A lithium pouch cell lies in a drone's plastic battery case and must not slide about or rattle.

- Cell: 50 × 33 mm flat face, 9 mm thick, 32 g, soft foil skin.
- Case: 10.7 mm deep inside, flat floor behind the cell.
- The cell swells with age: leave at least 1 mm free in the depth.
- Hard landings shake it at about 210 m/s².
- Nothing may press a hard edge into the foil.
- Fitted by hand, one for each pack, 50,000 a year.

Depth decides this part. The case leaves 10.7 − 9 = 1.7 mm, and 1 mm of that belongs to swelling. A double-sided foam tape 0.5 mm thick holds the cell to the floor and keeps 1.2 mm free on the other side. It is soft, so it cannot mark the foil.

The landing load is small: 0.032 × 210 = 6.7 N. A 16 mm square has about 255 mm², so the adhesive sees under 0.03 MPa. Covering the whole face would use six times the tape for no need.

The square is die cut from the roll. Its corners are rounded by 1 mm, so they do not lift when it is peeled from its liner and placed by hand.

The part in CadQuery (millimetres):

```python
"""Foam tape."""

import cadquery as cq

TAPE = (16, 0.5)

result = (
    cq.Workplane("XY")
    .rect(TAPE[0], TAPE[0])
    .extrude(TAPE[1])
    .edges("|Z")
    .fillet(1)
)
```
